A hold-down comb in a bread slicer hangs on a flat strap and is set to the loaf's height by hand. The part wanted carries that strap on a cross rod. Measure from the rod's axis, in mm; "up" is the direction in which the strap slides.

- Rod: 12 diameter, smooth. The part must stay put along it.
- Strap: 50 wide, 3 thick, its rear face 32 in front of the axis. It slides 66 and must not twist.
- Clamp: an M6 carriage bolt through strap and part, 13 below the axis. Its head, 16 x 3.5, is in front of the strap, its hand knob behind the part. The neck, 6.5 square, reaches 1 past the strap.
- Guard sheet: rear face 40 in front, with M4 screws 32.5 either side of centre and 10 below the axis.
- The comb's plate has an 86 wide gap to pass the part when raised.
- Above bread: no rust, no flaking. 1,000 a year.

What keeps the comb straight is a track, so the block is built round one. It is 50.2 mm wide for the 50 mm strap and runs the block's full 50 mm height. It is 8 mm deep: strap and bolt head take 6.5 mm, so the head stays 1.5 mm clear of the guard sheet.

Either side of the track 15 mm of metal is left for the guard's M4 threads, which makes the block 80 mm wide, and it passes the 86 mm gap. The guard's two screws also stop the block from turning on the rod. An M6 set screw from above stops it from sliding.

I make it from 6061 aluminium bar, sawn, milled and drilled. It needs no coating, and the threads sit in solid metal. The rod's bore is 12.2 mm. The clamp bolt's hole is 9.5 mm, since the square neck measures about 9.2 mm over its corners.

The part in OpenSCAD (millimetres):

```openscad
// Comb block. The origin lies on the cross rod, which runs along x; y points to the rear (U in the names), and z up (V).
//
// COMB_ROD, STRAP_U and COMB_BOLT_V are measured from another point of the machine, so only their differences count here.

$fn = 96;
eps = 0.01;

COARSE = [[4, 0.7], [5, 0.8], [6, 1], [8, 1.25], [10, 1.5], [12, 1.75], [16, 2]];  // thread pitches
ROD_D = 12;
COMB_ROD = [108, 348];
STRAP_W = 50;
STRAP_U = 76;
STRAP_PLAY = 0.2;
COMB_BOLT_V = 335;
// from the comb's rod
BLOCK_W = 80;
BLOCK_U = [-40, 10];
BLOCK_V = [-35, 15];
BLOCK_TAP = 12;
BLOCK_SCREWS = [for (x = [-1, 1]) [x * (BLOCK_W + STRAP_W) / 4, (BLOCK_V[0] + BLOCK_V[1]) / 2]];

// A blind tapped hole down from the origin, drilled three pitches deeper.
module tapped(d, depth) {
    pitch = lookup(d, COARSE);
    drill = depth + 3 * pitch;
    translate([0, 0, -depth]) cylinder(d = d, h = depth + eps);
    translate([0, 0, -drill]) cylinder(d = d - pitch, h = drill + eps);
}

// Places children on the front face, with their z pointing out of the block.
module front(place) {
    translate([place[0], BLOCK_U[0], place[1]]) rotate([90, 0, 0]) children();
}

module block() {
    depth = BLOCK_U[1] - BLOCK_U[0];
    difference() {
        translate([-BLOCK_W / 2, BLOCK_U[0], BLOCK_V[0]])
            cube([BLOCK_W, depth, BLOCK_V[1] - BLOCK_V[0]]);

        // strap
        translate([-(STRAP_W + STRAP_PLAY) / 2, STRAP_U - COMB_ROD[0] - 10, -50])
            cube([STRAP_W + STRAP_PLAY, 10, 100]);

        // rod
        rotate([0, 90, 0])
            cylinder(d = ROD_D + 0.2, h = BLOCK_W + 2 * eps, center = true);

        // comb bolt
        front([0, COMB_BOLT_V - COMB_ROD[1]])
            translate([0, 0, -depth - eps]) cylinder(d = 9.5, h = depth + 2 * eps);

        cylinder(d = 6, h = BLOCK_V[1] + eps);  // tapped M6

        for (place = BLOCK_SCREWS)
            front(place) tapped(4, BLOCK_TAP);
    }
}

block();
```
